Five equal hatches close the opening in a load deck, side by side. Please design the plate of one; its two ribs are settled.

From the hatch's centre, with y across the vehicle:
- The whole opening is 1,752 mm long for the five and 1,260 mm across, with 10 mm corner radii. The deck around it is 12 mm thick, and the top must be flush.
- The hatch rests on two beams whose inner faces are at y = ±590 mm.
- Two ribs, 80 mm square tube, are welded underneath at x = ±133 mm.
- A cover sheet lies on top. At y = ±395 mm its handles hang down through the plate, 144 x 70 mm, with nuts at x = ±83 mm.

A foot of 150 x 150 mm may press anywhere with 40 kN. Any hatch must fit any place, and two people lift it by hand. 200 a year.

Flush with a 12 mm deck means a 12 mm plate, so the question is whether that is enough between the ribs. The clear gap there is 186 mm. A 40 kN foot in the middle, spread over a strip of about 336 mm, bends the plate to roughly 140 MPa. Beside a hand slot only about 243 mm share the load, which makes 190 MPa. Worst is a foot half over a slot: its middle is then on the slot's edge, so it tips and presses on the edge alone. Only about 93 mm share the load, which makes 500 MPa. S355 yields at 355 MPa, so a plate of S355 would stay bent there and misses the need. The plate must be of S690QL instead: it yields at 690 MPa, which leaves 190 MPa for the bending of the whole hatch.

The plate is laser-cut to 348 x 1,256 mm. That leaves 2 mm between neighbours and at each end, and 38 mm of overlap on each beam. Its long edges end 1 mm outside the ribs, so a foot at the edge stands on a rib and not on an overhang.

Two slots of 194 x 76 mm at y = ±395 mm clear the cover's handles and their nuts. They are also the hand holds for lifting. Every hatch has both, and the plate is symmetrical, so all five are interchangeable either way round.

The model, in CadQuery:

```python
"""Deck hatch."""

import cadquery as cq

HANDLE_Y = 395
HANDLE_ROOM = (194, 76)
DECK_T = 12
DECK_BEAM_W = 120
DECK_BEAM_Y = 650
RIB_L = 2 * DECK_BEAM_Y - DECK_BEAM_W
HATCHES = 5
HATCH_PITCH = 350
HATCH_LEDGE = 40
HATCH_PLAY = 2
DECK_OPENING = (HATCHES * HATCH_PITCH + HATCH_PLAY, RIB_L + 2 * HATCH_LEDGE)


def make_deck_hatch():
    # Spans from one deck beam to the other on two ribs of its own, and is lifted out by its slots, 70 kg; any of the five fits any place.
    # A foot of 150 x 150 with 40 kN stresses it to about 500 MPa at worst, half over a slot, and sags it 2 mm: it needs S690QL, not S355
    return (
        cq.Workplane("XY")
        .rect(HATCH_PITCH - HATCH_PLAY, DECK_OPENING[1] - 2 * HATCH_PLAY)
        .pushPoints([(0, -HANDLE_Y), (0, HANDLE_Y)])
        .rect(*HANDLE_ROOM)
        .extrude(DECK_T)
        .edges("|Z")
        .fillet(10)
    )


result = make_deck_hatch()
```
